Between the elbow reducer of a robot arm and its servo motor goes one part that centres the motor and closes the grease space. From the reducer's flange (208 mm across, twenty M8 screws on a 194 mm circle, which also clamp this part), a 179 mm spigot with an O-ring rises; the reducer ends 21 mm above the flange. The motor has a frame of 110 mm, a 95 mm spigot 3 mm high, four M8 screws on a 130 mm circle, and a gear on its shaft up to 32 mm thick. Grease must be filled in beside the motor. All of it goes in through a 216 mm opening. Motor torque is small, 4.8 N m rated, but the axes must agree. Yearly need: 120.

Two spigots have to share one axis, so I turn the part from C45 bar. It is 208 mm across, like the reducer's flange, and passes the opening.

Below, a recess of 179 mm and 22 mm depth takes the reducer's spigot and clears its end by 1 mm. Its wall is the O-ring's sealing face, and a 1 mm chamfer leads the ring in. Above, a 95 mm recess, 5 mm deep, centres the motor. A 60 mm hole lets the gear through.

The motor's plain spigot seals nothing: grease would creep out past it and along the motor's four screws, whose threads run through into the lower recess. So the upper recess is 2 mm deeper than the 3 mm spigot is high, and an O-ring of 90 x 2.5 mm is laid in there, where it is squeezed by a fifth. The four screws go in with thread sealant, and so does the grease nipple, whose thread runs through as well.

The height of 40 mm is the 22 mm recess plus 18 mm of steel, which gives the motor's four M8 screws a full thread. Twenty 9 mm holes run through the rim, so one set of long screws clamps adapter and reducer together.

An M8 x 1 thread for the grease nipple sits 72 mm from the axis. The motor's side is at 55 mm, so a grease gun gets past it.

CAD program (CadQuery, mm):

```python
"""Elbow adapter."""

import cadquery as cq

CYCLO_SPIGOT = 179
CYCLO_FLANGE = 208
CYCLO_CIRCLE = 194
CYCLO_BOLTS = 20
CYCLO_BACK = 49
CYCLO_LENGTH = 70
ELBOW_GREASE_AT = (0, 72)
ADAPTER_HEIGHT = 40
ELBOW_SERVO_SPIGOT = 95
ELBOW_SERVO_CIRCLE = 130
ELBOW_SERVO_SCREW = 8
CLEAR = {4: 4.5, 5: 5.5, 6: 6.6, 8: 9, 10: 11, 12: 13.5, 16: 17.5, 20: 22}

ADAPTER_RECESS = CYCLO_LENGTH - CYCLO_BACK + 1

adapter = (
    cq.Workplane("XY")
    .circle(CYCLO_FLANGE / 2)
    .circle(60 / 2)
    .extrude(ADAPTER_HEIGHT)
    .cut(cq.Workplane("XY").circle(CYCLO_SPIGOT / 2).extrude(ADAPTER_RECESS))
    # an O-ring of 90 x 2.5 lies in the 2 mm under the motor's spigot
    .cut(cq.Workplane("XY", origin=(0, 0, ADAPTER_HEIGHT - 5)).circle(ELBOW_SERVO_SPIGOT / 2).extrude(5))
    .faces("<Z or >Z")
    .edges()
    .chamfer(1)
)

# these and the fill thread reach the grease space, so what goes in gets thread sealant
adapter = (
    adapter.faces(">Z")
    .workplane(origin=(0, 0, ADAPTER_HEIGHT))
    .polarArray(ELBOW_SERVO_CIRCLE / 2, 45, 360, 4)
    .hole(ELBOW_SERVO_SCREW)
    .faces(">Z")
    .workplane(origin=(0, 0, ADAPTER_HEIGHT))
    .pushPoints([ELBOW_GREASE_AT])
    .hole(8)
    .faces(">Z")
    .workplane(origin=(0, 0, ADAPTER_HEIGHT))
    .polarArray(CYCLO_CIRCLE / 2, 0, 360, CYCLO_BOLTS)
    .hole(CLEAR[8])
)

result = adapter
```
